Liquid poured into a laboratory chiller runs from a funnel through this part into the bath, past a pump motor and mains electrics, so none may escape on the way. It joins a 37 mm hole in the funnel's flat floor, of 1 mm stainless 316, to a 37 mm hole on the same upright axis in the bath cover, of 2 mm stainless 316, with 75.4 mm between the two sheets. It also carries the funnel, which holds about 0.4 L when full; the liquid is water or glycol between −20 and 70 °C, and 2,000 parts are needed a year.

Two round holes on one axis are joined most simply by a straight tube. I saw it from 40 x 1.5 mm stainless 316, the same steel as both neighbours, and weld it to them; seals at the ends would be two places to leak above the electrics.

The bore is 40 − 2 x 1.5 = 37 mm, equal to both holes, so no ledge holds liquid back. The ends are cut square at 75.4 mm and stand flat on the sheets, with the welds round the outside.

Load does not decide the wall. The funnel weighs about 2 N and its liquid 4 N, together 6 N on a section of π x 38.5 x 1.5 = 181 mm², or 0.03 MPa. The 1.5 mm wall lies between the 1 mm funnel and the 2 mm cover, so neither weld joins very unequal thicknesses.

The part in CadQuery (millimetres):

```python
"""Filler neck."""

import cadquery as cq

TOP = 545
SKIN = 1
PLATE = 2
DECK_Z = 420
FUNNEL_Z = TOP - 5
FUNNEL_H = 40
NECK_D, NECK_WALL = 40, 1.5
GASKET_SET = 1.6
COVER_Z = DECK_Z + GASKET_SET
COVER_TOP = COVER_Z + PLATE

NECK_L = round(FUNNEL_Z - FUNNEL_H - SKIN - COVER_TOP, 1)
outer = NECK_D
inner = NECK_D - 2 * NECK_WALL
height = NECK_L

result = cq.Workplane("XY").circle(outer / 2).circle(inner / 2).extrude(height)
```
